- **Job:** a captive nut that holds a 7 kV cable plug in its supply socket. It is turned by hand and spins freely on the plug's stem.
- **Datum:** the rear face of the stem's shoulder; forward is into the socket.
- **Stem:** the shoulder is 13.6 mm across and 3 mm thick. Ahead of it the stem is 11 mm across and ends at +52 mm. Behind it is a 9 mm tail.
- **Behind the nut:** a covered cable crimp, over 10 mm across, starts at -2.4 mm. It is fitted after the nut, which goes on from the tail end.
- **Socket:** M16 x 1.5 outside thread. Its rim seats on the shoulder's front face, at +3 mm.
- **Loads:** 60 N cable pull plus about 4 N from a contact spring (4 mm at 0.9 N/mm). Unplugged, 50 N sideways on the stem's tip while the nut is held.
- **Safety:** exposed metal would need bonding to earth.
- **Surroundings:** 0 to 50 °C, up to 70% humidity, wiping with alcohol.
- **Quantity:** 3,000 a year.

The nut must pull a shoulder against a socket rim, yet turn freely on the stem.

- **ABS V0, injection moulded.** A plastic nut needs no earth bond, and the V0 grade resists burning beside 7 kV. An unscrewing core forms the M16 x 1.5 thread, so no cutting follows. A smooth, round outside would turn with the core and give fingers little hold, so it carries twelve lengthwise ribs, 1 mm wide and 0.5 mm high, which bring the nut to 21 mm across. They stop 2 mm short of the closed end, clear of its rounded edge.
- **9.4 mm hole in the floor.** It clears the 9 mm tail by 0.2 mm all round but stops the 13.6 mm shoulder. The shoulder bears on about 76 mm², so 64 N gives 64 / 76 = 0.8 MPa, before any tightening force.
- **2 mm floor.** It leaves 0.4 mm of end play in the 2.4 mm gap before the crimp, so the nut can spin.
- **16 mm deep bore, threaded for 15 mm.** The mouth reaches 13 mm past the socket's rim. The thread's crests are only 14.4 mm across, so an unthreaded last 1 mm at the full 16 mm would trap the core. That 1 mm is therefore 14.2 mm across, with a corner radius of 0.2 mm; it clears the 13.6 mm shoulder by 0.3 mm all round.
- **20 mm outside, under the ribs.** This leaves about 2 mm of wall outside the thread, matching the floor, so the part cools evenly. A 0.5 degree draft narrows it to 19.7 mm at the closed end for release. The ribs have the same draft on their tops and sides.

**To be tested:** with only the nut held, the side load levers 50 N x 52 mm = 2.6 N m into the floor.

The model, in FreeCAD:

```python
"""Plug nut. Z = 0 is its mouth, 16 mm ahead of the brief's datum; +Z is forward."""

from math import radians, tan

import FreeCAD as App
import Part
from FreeCAD import Vector

DRAFT = 0.5
PLAY = 0.2
NUT_D, NUT_LENGTH, NUT_END = 20, 18, 2
NUT_THREAD, NUT_THREAD_LENGTH = 16, 15
BORE_END_D = 14.2  # lets the unscrewing core out past the thread's 14.4 mm crests
RIBS, RIB_WIDTH, RIB_HEIGHT = 12, 1, 0.5
TAIL_D = 9


def drafted_pin(diameter, end):
    end_radius = diameter / 2 - abs(end) * tan(radians(DRAFT))
    return Part.makeCone(diameter / 2, end_radius, abs(end), Vector(0, 0, 0), Vector(0, 0, end))


def edges_at(shape, z):
    """The edges centred at height z."""
    return [e for e in shape.Edges if abs(e.CenterOfMass.z - z) < 0.01]


def rib(length, angle):
    """A rib that starts at the mouth, with draft on its top and sides."""
    root, top, side = NUT_D / 2 - 1, NUT_D / 2 + RIB_HEIGHT, RIB_WIDTH / 2
    draw = length * tan(radians(DRAFT))
    wedge = Part.makeWedge(-side, 0, root, root, draw - side, side, length, top, top - draw, side - draw)
    wedge.rotate(Vector(0, 0, 0), Vector(1, 0, 0), -90)  # lays its length along -Z
    wedge.rotate(Vector(0, 0, 0), Vector(0, 0, 1), angle)
    return wedge


nut = drafted_pin(NUT_D, -NUT_LENGTH)
nut = nut.makeFillet(1, edges_at(nut, -NUT_LENGTH))

depth = NUT_LENGTH - NUT_END
nut = nut.cut(Part.makeCylinder(BORE_END_D / 2, depth, Vector(0, 0, -depth)))
nut = nut.makeFillet(0.2, edges_at(nut, -depth))
nut = nut.cut(Part.makeCylinder(NUT_THREAD / 2, NUT_THREAD_LENGTH, Vector(0, 0, -NUT_THREAD_LENGTH)))

nut = nut.cut(Part.makeCylinder(TAIL_D / 2 + PLAY, NUT_LENGTH + 2, Vector(0, 0, -NUT_LENGTH - 1)))

# The ribs keep the nut from turning with the core, and give fingers a hold
for i in range(RIBS):
    nut = nut.fuse(rib(depth, i * 360 / RIBS))
nut = nut.removeSplitter()

result = nut
Part.show(result)
```
